- Closes the back of a picker's welded tower, where leads run across the outside of the rear wall.
- Heights are from the base plate, x points forward, y is from the middle.
- Tower's rear wall: x = −135 to −132, 224 mm wide, top edge at 812.
- Fixing points: six welded posts with M5 threads at y = ±92, heights 100, 440 and 770. Flanges of the two side covers already lie on them, with their outer faces at x = −154.
- The gap between wall and cover must be shut at the top against dust and granules.
- Nothing may stand further back than x = −183.
- It comes off for service with one key. No load but handling.
- Yearly need: 300.

The six posts and the side covers' flanges give a flat seat, so a flat sheet with one fold is enough. It is laser cut from 2 mm 5052 aluminium, 224 mm wide, folded once and powder coated.

The fold makes a lid that reaches forward over the wall's top edge as far as its inner face. Its underside is at 813 mm, 1 mm above the wall, so the cover seats on its posts and not on the tower's edge.

The same six M5 screws hold this cover and the side covers, which saves a second row of fixings. The holes are 6.6 mm: 0.8 mm of play all round takes up the error of the welded posts. With its button heads the cover ends at x = −159.

The lower edge stops 72 mm above the base plate. Its two lower corners and the lid's front corners are rounded, because hands meet them in service.

The model, in OpenSCAD:

```openscad
// Rear cover.

$fn = 96;

EDGE = 0.3;
SIDE = 112;
REAR_H = 812;
SKIRT = 72;
SKIN = 2;
SKIN_R = 3;
COVER_REAR = -154;
STANDOFF_Y = 92;
STANDOFF_H = [100, 440, 770];
STANDOFF_D = 6.6;   // M6 clearance
FLANGE = 19;
eps = 0.01;

face = COVER_REAR - SKIN;
top = REAR_H + SKIN + 1;
bend_x = face + SKIN + SKIN_R;
bend_z = top - SKIN - SKIN_R;

// Outline from the bend at y = 0 to two rounded corners; the inset leaves the bend side alone.
module outline(length, r, inset = 0) {
    hull() {
        translate([-(SIDE - inset), -eps])
            square([2 * (SIDE - inset), eps]);
        for (side = [-1, 1])
            translate([side * (SIDE - r), length - r])
                circle(r - inset);
    }
}

// Flat sheet with its cut edges chamfered on both sides.
module panel(length, r) {
    hull() {
        linear_extrude(SKIN)
            outline(length, r, EDGE);
        translate([0, 0, EDGE])
            linear_extrude(SKIN - 2 * EDGE)
                outline(length, r);
    }
}

// Quarter bend about z, with the same chamfers at its ends.
module bend() {
    inner = SKIN_R;
    outer = SKIN_R + SKIN;
    rotate_extrude(angle = 90)
        polygon([
            [inner, -SIDE + EDGE],
            [inner + EDGE, -SIDE],
            [outer - EDGE, -SIDE],
            [outer, -SIDE + EDGE],
            [outer, SIDE - EDGE],
            [outer - EDGE, SIDE],
            [inner + EDGE, SIDE],
            [inner, SIDE - EDGE]
        ]);
}

difference() {
    union() {
        // Rear sheet
        translate([face, 0, bend_z])
            rotate([-90, 0, -90])
                panel(bend_z - SKIRT, 4);

        translate([bend_x, 0, bend_z])
            rotate([90, 0, 0])
                rotate([0, 0, 90])
                    bend();

        // Lid
        translate([bend_x, 0, top])
            rotate([180, 0, 90])
                panel(FLANGE, 2);
    }

    // Standoff holes
    for (y = [-STANDOFF_Y, STANDOFF_Y], h = STANDOFF_H)
        translate([face - eps, y, h])
            rotate([0, 90, 0])
                cylinder(d = STANDOFF_D, h = SKIN + 2 * eps);
}
```
